- Shows, by a glow on the floor below, that an ultraviolet-C lamp is burning, while keeping its harmful light in.
- Datum: the middle of a round-ended slot, 13 mm wide and 260 mm long, in a 3 mm plastic cover.
- Directly behind the cover lies a flat metal reflector. It has a slot 7 mm wide, from 91.5 mm below to 124 mm above the datum, through which the lamp shines.
- The outside should be flush, so that it can be wiped.
- It is put in from outside, after the cover is in place.
- Light: 254 nm, with some visible blue.
- 300 a year, two for each robot.

The material does the work here. Ordinary acrylic lets the lamp's visible blue through but stops 254 nm light within a few millimetres, whereas quartz would pass it. I tint it blue, so that the glow reads as a signal.

At 3 mm the window fills the cover's thickness and ends flush. It is 12.6 by 259.6 mm with round ends, 0.2 mm smaller than the slot all round, so it drops in from outside and leaves only a narrow gap to wipe over.

It rests on the reflector, whose slot is only 7 mm wide. That leaves a ledge of 2.8 mm along each side for the bond, and a longer one at the ends. The outline is laser cut from sheet, which also leaves a clear, smooth edge.

The model, in CadQuery:

```python
"""Lamp window."""

import cadquery as cq

WALL = 3  # vacuum-formed ABS covers
STRIP_L = 260
STRIP_W = 13

window = cq.Workplane("XY").slot2D(STRIP_L - 0.4, STRIP_W - 0.4, 90).extrude(WALL)

result = window
```
